An antenna is carried by a single tube behind its body, which also leads the signal cable out. Distances run from the tube's front end.

- Front: an aluminium flange with a hub, bore 20.5 mm, 24 mm deep, bevelled 3 mm at the front face for a weld.
- Behind the hub, a stand's clamp, 44 mm long with a 22.2 mm bore, grips the tube. The antenna turns in it, and can be drawn up to 126 mm away from it. The tube must also fit other stands' standard 22 mm clamps.
- Rear: a type N socket screws in, thread 5/8-24 UNEF, 10 mm long.
- Inside: a 4.1 mm coax in a shallow wave, ±4 mm; its connector, 9.1 mm over corners, must pass.
- Bending: 29 N·m at the hub's rear end; 54 N·m at the clamp when drawn out.
- Indoors, some rain. Quantity 200 a year.

The clamps fix the outside at 22 mm. Hub, travel and clamp add up to 24 + 126 + 44 = 194 mm. At 220 mm long, the clamp never grips over the socket's thread, which with its run-out takes the last 15 mm.

The tube is turned from aluminium 6061-T6, which welds to the flange. Its first 24 mm are turned down to 20.4 mm, so it enters the hub with 0.1 mm of play and stops on a shoulder.

A 14 mm bore passes the connector and the cable's wave, and leaves enough wall. At the clamp, 54 N·m / 874 mm³ gives 62 MPa. At the hub, 29 N·m / 649 mm³ gives 45 MPa, against about 115 MPa that I allow for metal softened by welding.

The socket's thread is cut 12 mm deep for its 10 mm. Both ends have 0.5 mm chamfers.

CAD program (OpenSCAD, mm):

```openscad
// Mounting tube.

$fn = 96;

N_THREAD = [15.875, 25.4 / 24];  // type N socket, 5/8-24 UNEF
EDGE = 0.5;
MOUNT_D = 22;  // fits the standard 22 adapters of antenna masts
MOUNT_L = 220;
MOUNT_BORE = 14;
MOUNT_SEAT = 20.4;
SOCKET_THREAD_L = 10;
FLANGE_T = 6;
HUB_H = 18;
EPS = 0.01;

// Drill from the top end, right through by default.
module bore(d, depth = MOUNT_L + EPS) {
    translate([0, 0, MOUNT_L - depth])
        cylinder(d = d, h = depth + EPS);
}

// A blind thread, and the tap drill's run-out beyond it.
module tapped(d, depth, pitch) {
    bore(d, depth);
    bore(round((d - pitch) * 10) / 10, depth + 3 * pitch);
}

module body() {
    rotate_extrude()
        polygon([
            [0, 0],
            [MOUNT_SEAT / 2 - EDGE, 0],
            [MOUNT_SEAT / 2, EDGE],
            [MOUNT_SEAT / 2, FLANGE_T + HUB_H],
            [MOUNT_D / 2, FLANGE_T + HUB_H],
            [MOUNT_D / 2, MOUNT_L - EDGE],
            [MOUNT_D / 2 - EDGE, MOUNT_L],
            [0, MOUNT_L]
        ]);
}

module tube() {
    difference() {
        body();
        bore(MOUNT_BORE);
        tapped(N_THREAD[0], SOCKET_THREAD_L + 2, N_THREAD[1]);
    }
}

tube();
```
